- Seals a round access cover under a robot's base against dust and splashes (IP54).
- The seat faces down: a machined ring, 380 mm inside and 428 mm outside.
- The cover is a 2 mm steel disc, 424 mm in diameter, held by six M5 screws on a 406 mm circle.
- Round each screw lies a steel spacer ring, 10 mm outside and 1 mm thick, which sets the gap between seat and cover.
- Seal and spacers must stay up by themselves while the cover is offered from below.
- The cover comes off only for cable work. 300 sets a year.

A thin cover on six screws can't press a hard gasket evenly, so the seal is soft closed-cell foam. The sheet is 1.5 mm thick and the spacers stop it at 1 mm beside each screw, a squeeze of one third there however hard the screws are tightened. Midway between screws, which are 203 mm apart, the foam bows the cover down: by roughly 0.2 mm if it pushes back with 20 kPa, and 0.4 mm at 50 kPa. That leaves 0.3 to 0.1 mm of squeeze, so the foam still touches all round, but it must be a soft grade, near 20 kPa.

The ring is 424 mm outside, level with the cover, and 384 mm inside. That keeps the foam 2 mm back from the seat's inner edge and leaves a band 20 mm wide. The six holes are 9.7 mm, 0.3 mm smaller than the spacers, so the foam grips them. The sheet is self-adhesive and holds everything overhead.

A plotter's knife cuts the ring without a tool of its own, which suits 300 a year better than a die for a ring of this size. A laser is ruled out: NBR foam, often blended with PVC, chars under it and gives off poisonous, corrosive fumes.

CAD program (build123d, mm):

```python
"""Floor gasket."""

import math
from functools import cache
from typing import NamedTuple
from build123d import *

STOCK = 3  # cast on wherever a face is machined
LEAD = 0.8  # lead-in on every seat and spigot
PITCH = {3: 0.5, 4: 0.7, 5: 0.8, 6: 1, 8: 1.25, 10: 1.5, 12: 1.75, 16: 2}
O_CORD, O_SQUEEZED, O_GROOVE = 3, 2.4, 4  # O-rings: cord, as squeezed, width of the groove
GASKET_SHEET, GASKET_T, SHIM_GRIP = 1.5, 1, 0.3  # foam gaskets as cut, and as squeezed down to the shim at each screw; off the shim's hole
SHIM = {4: (4.1, 8, GASKET_T), 5: (5.1, 10, GASKET_T)}  # DIN 988: bore, outside, thickness


def polar(radius, angle, x=0, y=0):
    return x + radius * math.cos(math.radians(angle)), y + radius * math.sin(math.radians(angle))


def circle_of(pcd, count, start=0):
    return [polar(pcd / 2, start + 360 * k / count) for k in range(count)]


def corners_of(half_x, half_y, x=0, y=0):
    return [(x + a * half_x, y + b * half_y) for a, b in ((1, 1), (-1, 1), (-1, -1), (1, -1))]


BASE_CEILING = 128
BASE_ROOM = [(0, 0), (190, 0), (190, 36, 10), (168, 76, 100), (160, BASE_CEILING - STOCK, 16), (0, BASE_CEILING - STOCK)]
FLOOR_PLATE = 424
FLOOR_SCREWS = circle_of(406, 6, 30)


def top(z, x=0, y=0):
    return Plane((x, y, z), (1, 0, 0), (0, 0, 1))


def on(plane, spot=(0, 0), up=0, spin=0):
    """The plane moved to a spot on it, lifted and spun."""
    return Plane(plane.from_local_coords((*spot, up)), plane.x_dir.rotate(Axis((0, 0, 0), plane.z_dir), spin), plane.z_dir)


def outline(points):
    """A face from corners (x, y), or (x, y, radius) where a corner is rounded."""
    corners, ends, edges = [Vector(*p[:2]) for p in points], [], []
    for k, (corner, point) in enumerate(zip(corners, points)):
        back, ahead = (corners[k - 1] - corner).normalized(), (corners[(k + 1) % len(points)] - corner).normalized()
        radius, half = point[2] if len(point) > 2 else 0, math.acos(max(-1, back.dot(ahead))) / 2
        leg = radius / math.tan(half)
        ends.append((corner + back * leg, corner + (back + ahead).normalized() * (radius / math.sin(half) - radius) if radius else None, corner + ahead * leg))
    for k, (start, middle, end) in enumerate(ends):
        if middle:
            edges.append(Edge.make_three_point_arc(start, middle, end))
        if (ends[(k + 1) % len(ends)][0] - end).length > 1e-6:
            edges.append(Edge.make_line(end, ends[(k + 1) % len(ends)][0]))
    face = Face(Wire(edges))
    return face if face.normal_at().Z > 0 else Face(Wire([edge.reversed() for edge in edges[::-1]]))


def oblong(length, width, radius=0, x=0, y=0):
    return outline([(*corner, radius) for corner in corners_of(length / 2, width / 2, x, y)])


def disc(radius, x=0, y=0):
    return Face(Wire.make_circle(radius, top(0, x, y)))


def spun(plane, profile):
    """A profile of (radius, height) revolved about the plane's normal."""
    return plane * Solid.revolve(Plane.XZ * outline(profile), 360, Axis.Z)


def rod(plane, diameter, low, high):
    return Solid.make_cylinder(diameter / 2, high - low, plane.offset(low))


def ring(plane, bore, diameter, low, high, edge=0):
    a, b = bore / 2, diameter / 2
    if not edge:
        return spun(plane, [(a, low), (b, low), (b, high), (a, high)])
    return spun(plane, [(a, low + edge), (a + edge, low), (b - edge, low), (b, low + edge), (b, high - edge), (b - edge, high), (a + edge, high), (a, high - edge)])


def slab(plane, sketch, high, draft=0, edge=0, foot=0):
    """A sketch raised from the plane, with draft, its top edge and its foot edge rounded."""
    solid = Solid.extrude_taper(sketch, (0, 0, high), draft) if draft else Solid.extrude(sketch, (0, 0, high))
    for radius, level in ((edge, high), (foot, 0)):
        if radius:
            solid = solid.fillet(radius, solid.edges().filter_by_position(Axis.Z, level - 0.01, level + 0.01).filter_by(Plane.XY))
    return plane * solid


def cut(*solids):
    add(list(solids), mode=Mode.SUBTRACT)


class Holes(NamedTuple):
    """Drilled, reamed, tapped or counterbored from a face; above: cast metal that the tool meets first."""
    face: Plane
    spots: list
    d: float
    depth: float
    kind: str = "drill"
    through: bool = True
    above: float = 0
    pitch: float = 0
    way: float = 0  # the tap's drill goes on to this depth
    tip: float = 140  # the drill's

    @property
    def lead(self):
        return self.pitch or PITCH[self.d]

    @property
    def drill(self):
        return round(self.d - self.lead + 0.01, 1) if self.kind == "tap" else self.d - 0.2 if self.kind == "ream" else self.d

    @property
    def drilled(self):
        return self.way or self.depth + (0 if self.through else 3 * self.lead if self.kind == "tap" else 2 if self.kind == "ream" else 0)

    def solids(self):
        wide, core, high = self.d / 2, self.drill / 2, self.above + 0.01
        profile = [(0, high), (wide, high), (wide, -self.depth)]
        if self.drilled > self.depth:
            profile += [(core, -self.depth), (core, -self.drilled)]
        point = 0 if self.through or self.kind == "spot" else core / math.tan(math.radians(self.tip / 2))
        return [spun(on(self.face, spot), profile + [(0, -self.drilled - point)]) for spot in self.spots]


class Bore(NamedTuple):
    """A round seat with a lead-in; cast: the hole that the casting brings."""
    face: Plane
    d: float
    depth: float
    cast: float = 0
    lead: float = LEAD
    above: float = 0
    fits: bool = False  # bored to size though it has no lead-in

    def solids(self):
        r = self.d / 2
        mouth = [(r + self.lead, 0.01), (r + self.lead, 0), (r, -self.lead)] if self.lead else [(r, self.above + 0.01)]
        return [spun(self.face, [(0, mouth[0][1]), *mouth, (r, -self.depth), (0, -self.depth)])]


class Facing(NamedTuple):
    """A round face, cleared to the given height; inside it a hole (cast) or a spigot that stays."""
    face: Plane
    d: float
    cast: float = 0
    high: float = STOCK + 1
    spigot: tuple = ()  # diameter, height

    def solids(self):
        if not self.spigot:
            return [rod(self.face, self.d, 0, self.high)]
        r, h = self.spigot[0] / 2, self.spigot[1]
        return [spun(self.face, [(r, 0), (self.d / 2, 0), (self.d / 2, self.high), (0, self.high), (0, h), (r - LEAD, h), (r, h - LEAD)])]


class Patch(NamedTuple):
    """A square-cornered face or pocket, with the cutter's radius in its corners."""
    face: Plane
    length: float
    width: float
    high: float = STOCK + 1
    corner: float = 10

    def solids(self):
        return [slab(self.face, oblong(self.length, self.width, self.corner), self.high)]


class Groove(NamedTuple):
    """Takes an O-ring of this bore in a flat face."""
    face: Plane
    bore: float
    depth: float = O_SQUEEZED

    def solids(self):
        return [ring(self.face, self.bore + O_CORD - O_GROOVE, self.bore + O_CORD + O_GROOVE, -self.depth, 0.01)]


def machine(features):
    """Takes the features off the piece that is being built: faces, then seats, then holes."""
    for kinds in ((Facing, Patch), (Bore,), (Groove, Holes)):
        if solids := [solid for feature in features if isinstance(feature, kinds) for solid in feature.solids()]:
            cut(*solids)


def plate(shape, t, holes=(), windows=(), threads=()):
    """A flat piece: holes are (spots, diameter), threads are Holes."""
    with BuildPart() as part:
        with BuildSketch():
            add(shape)
            for spots, d in holes:
                with Locations(*spots):
                    Circle(d / 2, mode=Mode.SUBTRACT)
            for window in windows:
                add(window, mode=Mode.SUBTRACT)
        extrude(amount=t)
        machine(threads)
    return part.part


def gasket(shape, window, spots, size):
    """Self-adhesive closed-cell NBR foam; each hole grips a shim."""
    return plate(shape, GASKET_SHEET, [(spots, SHIM[size][1] - SHIM_GRIP)], [window])


@cache
def make_floor_gasket():
    return gasket(disc(FLOOR_PLATE / 2), disc(BASE_ROOM[1][0] + 2), FLOOR_SCREWS, 5)


result = make_floor_gasket()
```
